Design the plate between a stepper motor and the end of a linear stage's channel. Datum: the channel's end face, its seat plane (z 0) and its centreline (y 0).

- Channel: 65 mm wide, with a solid floor up to z 8. M3 threads 8 mm deep at y ±28.3, z 4 and 23.5; 3 mm dowels 4 mm proud at y ±22, z 4.
- Motor: NEMA 17, 42.3 mm square, axis at z 22. Pilot 22 × 2 mm, shaft 5 mm, four M3 threads 4.5 mm deep on a 31 mm square.
- Home switch: a round body 3 × 6 mm at y 25, z 31, facing a magnet on the carriage.
- Above z 36 another stage passes 0.5 mm from the datum face. Nothing may stand below z 0.

It holds 0.4 N m of motor torque and stops a carriage that overruns with 235 N. Two go into each machine: 200 a year.

The face toward the channel has to be flat: its lower part lies against the channel's floor, and another stage passes 0.5 mm from its upper part. The motor's screws therefore enter from this side with countersunk heads.

- **Thickness:** 6 mm. An M3 × 10 countersunk screw then enters the motor by 4 mm of its 4.5. The home switch is as long as the hole it is glued into.
- **Outline:** 65 mm wide like the channel, and 43 mm high to back nearly the whole motor flange.
- **Motor side:** a recess 22.1 mm across and 2.2 mm deep centres the pilot. The channel's screws are sunk 3.2 mm, which hides their heads.
- **Shaft:** it passes through a 7 mm slot, open at the top.
- **Dowels:** a hole and a slot, right through, set the motor on the stage's axis.

I mill it from 6061 bar. The recess and the dowel seats are cut in one set-up, because their relative position decides how well motor and screw line up.

The part in CadQuery (millimetres):

```python
"""Motor plate. It lies from x = 0, the channel's end face, toward the motor, which is at -x."""

import cadquery as cq

CLEAR = {2: 2.4, 2.5: 2.9, 3: 3.4, 4: 4.5, 5: 5.5, 6: 6.6}
CBORE = {2: 4.2, 3: 6, 4: 8.5, 6: 11}
CSINK = {3: 6.8, 4: 8.1}
LEAD_IN = 0.3
SLIP = 0.02  # on a dowel's hole in the piece that is lifted off
DOWEL_SLOT = 0.6  # the second dowel of a pair lies in a slot, which takes up the error of their pitch
PEG_D = 3
STAGE_W = 65
AXIS_Z = 22
END_SCREWS = [(y, z) for y in (-28.3, 28.3) for z in (4, 23.5)]
MOTOR_PLATE_SEAT = 2.8
END_DOWELS = [(-22, 4), (22, 4)]
MOTOR_PLATE_T, MOTOR_PLATE_H, SHAFT_SLOT = 6, 43, 7
SENSOR_AT = (25, 31)
SENSOR_D = 3
GLUE_GAP = 0.1
MOTOR_PILOT = 22
MOTOR_PILOT_H = 2
MOTOR_HOLES = [(y, z) for y in (-15.5, 15.5) for z in (-15.5, 15.5)]
MOTOR_RECESS = (MOTOR_PILOT + 0.1, MOTOR_PILOT_H + 0.2)

channel_side = cq.Workplane("YZ")
# seen from the motor, so its local x is -y
motor_side = cq.Workplane(cq.Plane(origin=(-MOTOR_PLATE_T, 0, 0), xDir=(0, -1, 0), normal=(-1, 0, 0)))


def around(point, r=3):
    """Selects the edges in the channel's end face that lie within r of point."""
    y, z = point
    return cq.selectors.BoxSelector((-0.1, y - r, z - r), (0.1, y + r, z + r), boundingbox=True)


plate = (
    cq.Workplane("XY", origin=(-MOTOR_PLATE_T, 0, 0))
    .box(MOTOR_PLATE_T, STAGE_W, MOTOR_PLATE_H, centered=(False, True, False))
)

# motor's pilot
plate = (
    plate.copyWorkplane(motor_side)
    .pushPoints([(0, AXIS_Z)])
    .hole(*MOTOR_RECESS)
    .faces("<X")
    .edges("%CIRCLE")
    .chamfer(LEAD_IN)
)

# shaft slot, open at the top
plate = (
    plate.copyWorkplane(channel_side)
    .pushPoints([(0, MOTOR_PLATE_H)])
    .slot2D(2 * (MOTOR_PLATE_H - AXIS_Z) + SHAFT_SLOT, SHAFT_SLOT, 90)
    .cutBlind(-MOTOR_PLATE_T)
)

# motor's screws
plate = (
    plate.copyWorkplane(channel_side)
    .pushPoints([(y, AXIS_Z + z) for y, z in MOTOR_HOLES])
    .cskHole(CLEAR[3], CSINK[3], 90)
)

# end screws
plate = (
    plate.copyWorkplane(motor_side)
    .pushPoints(END_SCREWS)
    .cboreHole(CLEAR[3], CBORE[3], MOTOR_PLATE_T - MOTOR_PLATE_SEAT)
)

# The hole and the slot that go over a pair of dowels; the slot points at the hole.
hole, slot = END_DOWELS
plate = (
    plate.copyWorkplane(channel_side)
    .pushPoints([hole])
    .hole(PEG_D + SLIP)
    .copyWorkplane(channel_side)
    .pushPoints([slot])
    .slot2D(DOWEL_SLOT + PEG_D + SLIP, PEG_D + SLIP)
    .cutBlind(-MOTOR_PLATE_T)
    .edges(around(hole) + around(slot))
    .chamfer(LEAD_IN)
)

# sensor
plate = plate.copyWorkplane(channel_side).pushPoints([SENSOR_AT]).hole(SENSOR_D + GLUE_GAP)

result = plate
```
